- Closes the back of a talking bust's torso, and comes off for service with the head in place.
- Datum: z up from the bust's underside, y back from the neck's axis, x from the middle.
- Outside: continues the given torso surface. It meets the shoulder shells at x = ±78 and y = 18, the plinth at z = 12 and the collar on top.
- Shoulder shells: flat tabs at x = ±69, facing back, at y 61, z 62 and at y 71, z 180.
- Cable sockets: x −24, 0 and 24, z 40, on a panel at y = 58. Hands must reach their plugs.
- Fan: 56 mm opening in that panel at z 100, blowing out.
- Stop button: 16 mm thread and 24 mm bezel, resting at y 85.4, z 172.
- Collar: its rear screw at y 65.3 holds against a 20 N pull.
- 60 a year.

A double-curved panel with a duct and bosses behind it, sixty times a year, doesn't pay for a mould. It is sintered from PA12 with a 3.5 mm wall, then sanded and painted.

The socket opening is 78 mm wide and runs from the lower edge up to z = 58, so plugs go in without taking the panel off. Air leaves through slots 3.4 mm high. A ring of 57 mm bore behind them reaches to 0.6 mm from the fan's panel, so warm air doesn't turn back into the torso.

The torso is curved where the stop button sits, so the panel has a flat seat there, 3.4 mm thick with a 16.2 mm hole. An 8 mm boss, 7 mm deep, gives the collar's screw more thread than the wall would.

Four screws hold the panel, with 3 mm of nylon under their sunk heads. The seams are 0.6 mm wide.

The model, in build123d:

```python
"""Back panel. With a flat seat for the stop button, and a boss for the collar's rear screw."""

import math
from bisect import bisect
from functools import cache
from build123d import *

PLINTH_H, SHELL_WALL, SEAM_GAP = 12, 3.5, 0.6
TRUNK = (  # z, half width, half width of the flat front, front, widest line, back, fullness of the chest
    (0, 139, 62, -122, -20, 70, 1.75), (16, 140, 66, -123, -19, 71, 1.7), (27, 141, 76, -130, -18, 72, 1.55), (37, 142, 81, -134.5, -17, 73, 1.56), (47, 143, 84, -133, -16, 74, 1.58),
    (100, 149, 86, -122.5, -11, 82, 1.74), (149, 152, 84, -113, -5, 86, 1.62), (159, 150, 79, -111, -4, 86, 1.64), (171, 146, 71, -101, -2, 86, 1.82), (178, 143, 66, -99, -1, 86, 1.85),
    (194, 134, 63, -94.5, 1, 83, 1.75), (201, 129, 54, -92, 2, 82, 1.75), (211, 124, 34, -80, 4, 79, 1.95), (222, 118, 16, -66, 5, 76, 2.2), (240, 104, 0, -45, 8, 66, 2.3),
    (255, 85, 0, -25, 10, 56, 2.2), (266, 58, 0, -7, 12, 44, 2.1), (274, 10, 0, 8, 14, 22, 2))
SHOULDER_END, SHOULDER_LEAN = (184, 8, 167), 13  # middle of the oval end, which leans in toward the armpit
SHOULDER = (  # depth behind the oval end; front, back, bottom and top from its middle
    (0, -47, 47, -64.5, 65), (12, -47, 47, -64.5, 65), (30, -49.5, 49, -66, 66), (50, -58, 53, -70, 66.5), (72, -72, 60, -78, 66.5), (100, -80, 65, -88, 63.5), (160, -58, 48, -88, 56), (220, -58, 48, -88, 42))
SHOULDER_BLEND = ((110, 11), (150, 15), (200, 26))  # z, width of the blend into the trunk: a crease in the armpit, none on top
GUSSET, GUSSET_Y, GUSSET_HALF = ((20, 116), (50, 130), (70, 143), (86, 154), (104, 165), (130, 164), (160, 120)), 8, 34  # z, x of the ridge that runs from the flank up under the shoulder
SCREEN_AT, SCREEN_LEAN, SCREEN_W, SCREEN_H, SCREEN_R = (0, -122.5, 100), 11, 175, 119, 15
BAR_AT, BAR_LEAN, BAR_W, BAR_H = (0, -96.5, 186.5), 15, 130, 28
COLLAR = (  # inner edge x, y; outer edge x, y; width of the sleeve's lip under it
    (0, -72, 0, -88, 8), (16, -69, 22, -85, 9), (30, -58, 45, -72, 13), (43, -43, 62, -53, 15), (55, -26, 75, -33, 15), (64, -10, 92, -17, 13),
    (68, 6, 109, 2, 9), (66, 20, 103, 20, 8), (56, 36, 78, 42, 8), (34, 50, 44, 62, 7), (0, 55, 0, 69, 7))
GRILLE = (79, 114)
GRILLE_T = 2.6
GRILLE_SUNK = 4.4
BUTTON_AT = (140, -8, 26)
MIC_X = (-52.5, -17.5, 17.5, 52.5)
WINDOW_T = 2
GLASS_T = 2
BASE_T = 8
BASE_TOP = PLINTH_H + BASE_T
SHELL_SCREWS = ((-55, -107), (55, -107), (-122, -34), (122, -34), (-106, 26), (106, 26))
SEAM_SCREWS, BACK_SCREWS = ((-92, 62), (-80, 130)), ((61, 62), (71, 180))  # y, z
BACK_SEAM, BACK_SCREW_X, COLLAR_SCREW, COLLAR_MAGNET_Y, SPEAKER_WALL = 78, 69, (88, 24), -84.3, 14.5
NAPE_SCREW_Y = 65.3
NAPE_BOSS = (8, 7)
PANEL_Y = 58
FAN_Z = 100
STOP_AT = (0, 85.4, 172)
STOP_WALL = 3.4
FAN_BORE = 56
PILOT_2 = 1.6
PILOT_3 = 2.3


@cache
def slopes(rows):
    rates = [[(v - u) / (b[0] - a[0]) for u, v in zip(a, b)] for a, b in zip(rows, rows[1:])]
    return [r[0] for r in rows], [rates[0], *([2 * p * q / (p + q) if p * q > 0 else 0 for p, q in zip(a, b)] for a, b in zip(rates, rates[1:])), rates[-1]]


def row(rows, at):
    """The sizes at any place between the rows, on curves that never overshoot them."""
    places, rate = slopes(rows)
    at = min(max(at, places[0]), places[-1])
    k = min(bisect(places, at), len(rows) - 1) - 1
    h = places[k + 1] - places[k]
    t = (at - places[k]) / h
    wa, wp, wb, wq = (1 + 2 * t) * (1 - t) ** 2, t * (1 - t) ** 2 * h, t * t * (3 - 2 * t), t * t * (t - 1) * h
    return [wa * a + wp * p + wb * b + wq * q for a, b, p, q in zip(rows[k], rows[k + 1], rate[k], rate[k + 1])][1:]


def steps(*marks):
    """Values from the first mark on: (end, count) for each further stretch."""
    out = [marks[0]]
    for end, count in marks[1:]:
        start = out[-1]
        out += [start + (end - start) * k / count for k in range(1, count + 1)]
    return out


def between(points, each, closed=False):
    """A smooth run through points, so many to a span. An open run meets its mirror image squarely at x = 0."""
    flip = lambda p: (-p[0], *p[1:])
    p = [points[-1], *points, *points[:2]] if closed else [flip(points[1]), *points, flip(points[-2])]
    run = [tuple(b + t * (c - a) / 2 + t * t * (a - 2.5 * b + 2 * c - d / 2) + t ** 3 * (1.5 * (b - c) + (d - a) / 2) for a, b, c, d in zip(*p[i:i + 4]))
           for i in range(len(p) - 3) for t in steps(0, (1, each))[:-1]]
    return run if closed else [*run, tuple(points[-1])]


def blend(a, b, radius):
    """The lesser of two distances, rounded where they meet."""
    h = max(radius - abs(a - b), 0) / radius
    return min(a, b) - h ** 3 * radius / 6


def ease(t):
    t = min(max(t, 0), 1)
    return t * t * (3 - 2 * t)


def reach(form, start, way, far):
    """Where a ray from inside leaves a form."""
    (x, y, z), (i, j, k), near = start, way, 0
    for _ in range(18):
        t = (near + far) / 2
        near, far = (t, far) if form(x + i * t, y + j * t, z + k * t) < 0 else (near, t)
    return Vector(x + i * near, y + j * near, z + k * near)


def normal(form, p):
    x, y, z = p
    return Vector(form(x + 0.5, y, z) - form(x - 0.5, y, z), form(x, y + 0.5, z) - form(x, y - 0.5, z), form(x, y, z + 0.5) - form(x, y, z - 0.5)).normalized()


def curve(points, ways=None):
    return Edge.make_spline([Vector(p) for p in points], ways, parameters=list(range(len(points))), scale=False)


def ring(half):
    """A closed section from its left half, which runs from the front round to the back."""
    half = [Vector(p) for p in half]
    ways = [Vector(half[1].X, 0, 0), Vector(-half[-2].X, 0, 0)]
    return Wire([curve(half, ways), curve([(-p.X, p.Y, p.Z) for p in half], [-w for w in ways])])


def wrap(*bands):
    """The solid inside lofted bands, each of which starts where the one before ends. Flat ends close what is open."""
    faces = [face for band in bands for face in Shell.make_loft(band, ruled=len(band) == 2).faces()]
    if bands[0][0] is not bands[-1][-1]:
        faces += [Face(bands[0][0]), Face(bands[-1][-1])]
    return Solid(Shell(faces)).fix()


def leaned(radius, lean):
    return radius * math.sin(math.radians(lean)), radius * math.cos(math.radians(lean))


def leaning(origin, lean):
    """A face of the chest: x across, y up its slope, z out of it."""
    return Plane(origin, (1, 0, 0), (0, -math.cos(math.radians(lean)), math.sin(math.radians(lean))))


SCREEN, BAR = leaning(SCREEN_AT, SCREEN_LEAN), leaning(BAR_AT, BAR_LEAN)
ARM_END = Plane(SHOULDER_END, (0, 1, 0), (math.cos(math.radians(SHOULDER_LEAN)), 0, -math.sin(math.radians(SHOULDER_LEAN))))


def torso(x, y, z):
    """Distance from the torso's outside: the trunk with its flat chest, the shoulders, and the gusset under each."""
    x = abs(x)
    half, flat, front, mid, back, n = row(TRUNK, z)
    n, depth, flat = (n, mid - front, flat) if y < mid else (2.3, back - mid, 0)
    if flat:
        flat *= ease((mid - y) / 60)
        n += (2.3 - n) * (1 - ease((mid - y) / 60))
    full = ((max(x - flat, 0) / (half - flat)) ** n + abs((y - mid) / depth) ** n) ** (1 / n)
    trunk = (full - 1) * math.hypot(x, y - mid) / max(full, 1e-6) if full > 0.01 else -half
    trunk = max(trunk * (1 - 0.55 * ease((z - 180) / 80)), z - TRUNK[-1][0])
    trunk = blend(trunk, (math.hypot((x - 100) / (row(GUSSET, z)[0] - 100), (y - GUSSET_Y) / GUSSET_HALF) - 1) * GUSSET_HALF + 99 * ease((z - 150) / 60), 12)
    (end_x, end_y, end_z), (sin, cos) = SHOULDER_END, leaned(1, SHOULDER_LEAN)
    depth = (end_x - x) * cos + (z - end_z) * sin
    front, back, bottom, top = row(SHOULDER, depth)
    u, v = y - end_y - (front + back) / 2, (x - end_x) * sin + (z - end_z) * cos - (bottom + top) / 2
    n = 2 + 0.1 * ease(depth / 50 - 0.3)
    full = (abs(2 * u / (back - front)) ** n + abs(2 * v / (top - bottom)) ** n) ** (1 / n)
    arm = (full - 1) * math.hypot(u, v) / full if full > 0.01 else -30
    return -blend(-blend(trunk, arm, row(SHOULDER_BLEND, z)[0]), z + 50, 50)


@cache
def trunk_form(wall=0):
    """The torso without its shoulders, from which the chest and back panels come, or the room inside its wall."""
    form = lambda x, y, z: -blend(-torso(x, y, z), 150 - abs(x), 24)
    turns = steps(-90, (-30, 14 if wall else 20), (30, 10), (90, 7 if wall else 10))
    levels = [(z, 0) for z in steps(-wall, (48, 12), (160, 14 if wall else 22))] + [(160, a) for a in steps(0, (30, 12 if wall else 18), (66, 7 if wall else 11))[1:]]
    sections = []
    for z, rise in levels:
        rise = math.radians(rise)
        half = [reach(form, (0, 4, z), (math.cos(a) * math.cos(rise), math.sin(a) * math.cos(rise), math.sin(rise)), 260) for a in map(math.radians, turns)]
        half = [p - normal(form, p) * wall for p in half] if wall else half
        sections.append([(p.X, p.Y, z) for p in half] if not sections else half)
    rings = [ring(s) for s in sections]
    return wrap(rings, [rings[-1], ring([(20 * math.cos(a), 8 + 20 * math.sin(a), 280 - wall) for a in map(math.radians, turns)])])


def on_torso(x, y, lift):
    p = reach(torso, (x, y, 150), (0, 0, 1), 140)
    return p + normal(torso, p) * lift


@cache
def collar_stations():
    """Round the neck: the inner edge, the way across the collar, its width, and the width of the lip under it."""
    inner, outer = between([(c[0], c[1], c[4]) for c in COLLAR], 4), between([c[2:4] for c in COLLAR], 4)
    return [(Vector(a[:2]), (Vector(b) - Vector(a[:2])).normalized(), (Vector(b) - Vector(a[:2])).length, a[2]) for a, b in zip(inner, outer)]


def both(*shapes):
    return [s for shape in shapes for s in (shape, shape.mirror(Plane.YZ))]


def box(x0, x1, y0, y1, z0, z1):
    return Solid.make_box(abs(x1 - x0), abs(y1 - y0), abs(z1 - z0), Plane((min(x0, x1), min(y0, y1), min(z0, z1))))


def rod(d, start, end):
    start, end = Vector(start), Vector(end)
    return Solid.make_cylinder(d / 2, (end - start).length, Plane(start, z_dir=end - start))


def mirrored(points):
    return [(side * p[0], *p[1:]) for p in points for side in (1, -1)]


def prism(plane, sketch, start, end):
    return Solid.extrude(plane.offset(start) * sketch, plane.z_dir * (end - start))


def oval(width, height):
    return Face(Wire([Edge.make_ellipse(width / 2, height / 2)]))


def rounded(points, radius):
    face = Face(Wire.make_polygon([(*p, 0) for p in points]))
    return face.fillet_2d(radius, face.vertices())


def plate(width, height, radius):
    return rounded([(-width / 2, -height / 2), (width / 2, -height / 2), (width / 2, height / 2), (-width / 2, height / 2)], radius)


def bar_outline(play):
    face = Face.make_rect(BAR_W + 2 * play, BAR_H + 2 * play)
    face = face.fillet_2d(5 + play, [v for v in face.vertices() if v.Y > 0])
    return face.fillet_2d(0.8 + play, [v for v in face.vertices() if v.Y < 0])


def collar_screws():
    return [on_torso(x, y, 0) for x, y in mirrored([COLLAR_SCREW])]


def collar_magnet():
    """Between the chest and the front of the collar: z points outward."""
    return Plane(on_torso(0, COLLAR_MAGNET_Y, 0.05), z_dir=normal(torso, on_torso(0, COLLAR_MAGNET_Y, 0)))


def nape_screw():
    """Between the back panel and the back of the collar, where the sleeve pulls hardest: z points outward."""
    return Plane(on_torso(0, NAPE_SCREW_Y, 0), z_dir=normal(torso, on_torso(0, NAPE_SCREW_Y, 0)))


def nape_rod(d, start, end):
    return rod(d, *(nape_screw().offset(out).origin for out in (start, end)))


def upright_rod(d, p, z0, z1):
    return rod(d, p + Vector(0, 0, z0), p + Vector(0, 0, z1))


@cache
def hollowed(form):
    """The trunk or the flank as a wall, with the pads on its inside."""
    pads = [prism(SCREEN, plate(SCREEN_W + 4, SCREEN_H + 4, SCREEN_R), -6, 5), prism(BAR, plate(BAR_W + 4, BAR_H + 2, 3), -8, 5)]
    pads += both(*(box(101, 118, -150, y + 6, z - 7, z + 7) for y, z in SEAM_SCREWS), *(box(BACK_SCREW_X - 7, BACK_SEAM + 10, y - 8, 110, z - 7, z + 7) for y, z in BACK_SCREWS))
    pads += [box(BUTTON_AT[0] - 6, 160, BUTTON_AT[1] - 8, BUTTON_AT[1] + 8, BASE_TOP, BUTTON_AT[2] + 8)]
    pads += [*(upright_rod(13, p, -12, 6) for p in collar_screws()), rod(FAN_BORE + 6, (0, PANEL_Y + 0.6, FAN_Z), (0, 110, FAN_Z)).cut(rod(FAN_BORE + 1, (0, 0, FAN_Z), (0, 110, FAN_Z)))]  # the fan's duct
    for x, y in SHELL_SCREWS:
        out = Vector(x, y + 20).normalized()
        pads.append(prism(Plane(Vector(x, y, 0) + out * 10, out), plate(34, 14, 6), BASE_TOP, BASE_TOP + 12))
    return form().cut(form(SHELL_WALL).cut(*near(pads, form())))


def near(tools, shape):
    room = shape.bounding_box(optimal=False)
    return [tool for tool in tools if tool.bounding_box().overlaps(room)]


def torso_panel(form, knife):
    """What the knife takes of one hollow form, with its openings and screw holes."""
    neck = Face(ring([p + way * 1.5 + Vector(0, 0, 204) for p, way, _, _ in collar_stations()]))
    cuts = [box(-200, 200, -200, 200, -60, PLINTH_H), Solid.extrude(neck, (0, 0, 90))]
    cuts += [prism(SCREEN, plate(SCREEN_W + 0.6, SCREEN_H + 0.6, SCREEN_R + 0.3), -GLASS_T, 9), prism(SCREEN, plate(166, 101, 1), -12, 0), prism(BAR, bar_outline(0.25), -WINDOW_T, 9)]
    cuts += [prism(ARM_END, oval(GRILLE[0] - 3, GRILLE[1] - 7), -GRILLE_SUNK - GRILLE_T - 1, 0), prism(ARM_END, oval(48.5, 48.5), -20, 0)]
    cuts += [prism(Plane.XZ, plate(78, 116, 6), -100, -52)]  # port opening
    cuts += both(*(prism(Plane.XZ, Pos(1 + wide / 2, FAN_Z + z) * plate(wide, 3.4, 1.6), -100, -62) for z in range(-25, 26, 5) for wide in [math.sqrt((FAN_BORE / 2) ** 2 - (abs(z) + 1) ** 2) - 1.5]))  # fan outlet
    holes = [rod(5, (x, y, BASE_TOP - 1), (x, y, BASE_TOP + 9)) for x, y in SHELL_SCREWS]
    holes += [rod(PILOT_3, ARM_END.from_local_coords((u, v, 0)), ARM_END.from_local_coords((u, v, -SPEAKER_WALL - 1))) for u in (-21, 21) for v in (-21, 21)]
    holes += both(*(rod(d, (x0, y, z), (x1, y, z)) for y, z in SEAM_SCREWS for d, x0, x1 in ((3.2, 100, 108), (PILOT_3, 108, 115))))
    holes += both(*(rod(d, (BACK_SCREW_X, y + y0, z), (BACK_SCREW_X, y + y1, z)) for y, z in BACK_SCREWS for d, y0, y1 in ((PILOT_3, -9, 0), (3.2, 0, 3), (6.2, 3, 25))))
    holes += [rod(d, BAR.from_local_coords((x, 0, 0)), BAR.from_local_coords((x, 0, -12))) for x, d in ((0, 12.6), *((x, 2.5) for x in MIC_X), *((x, PILOT_2) for x in (-42, -11, 11, 42)))]
    holes += [*(upright_rod(d, p, z, 8) for p in collar_screws() for d, z in ((9.5, -3), (PILOT_3, -11))), prism(collar_magnet(), oval(5.1, 5.1), -1, 1)]
    with BuildPart() as panel:
        add(hollowed(form) & knife)
        add(near(cuts, knife), mode=Mode.SUBTRACT)
        add(near(holes, knife), mode=Mode.SUBTRACT)
    return panel.part


def back_knife(gap):
    """All that lies inside the seams of the back panel, but for the shoulder shells' tabs."""
    return box(-BACK_SEAM - gap, BACK_SEAM + gap, 18 - gap, 120, 0, 300).cut(*both(*(box(BACK_SCREW_X - 8, BACK_SEAM + 1, y - 9, y, z - 8, z + 8) for y, z in BACK_SCREWS)))


out = lambda far: Vector(STOP_AT) + Vector(0, far, 0)
with BuildPart() as panel:
    add(torso_panel(trunk_form, back_knife(-SEAM_GAP / 2)))
    add(rod(30, out(-STOP_WALL), out(-1)))
    add([rod(16.2, out(-9), out(9)), rod(24.5, out(0), out(9))], mode=Mode.SUBTRACT)
    add(nape_rod(NAPE_BOSS[0], -NAPE_BOSS[1], -1))
    add(nape_rod(PILOT_3, -NAPE_BOSS[1], 1), mode=Mode.SUBTRACT)

result = panel.part
```
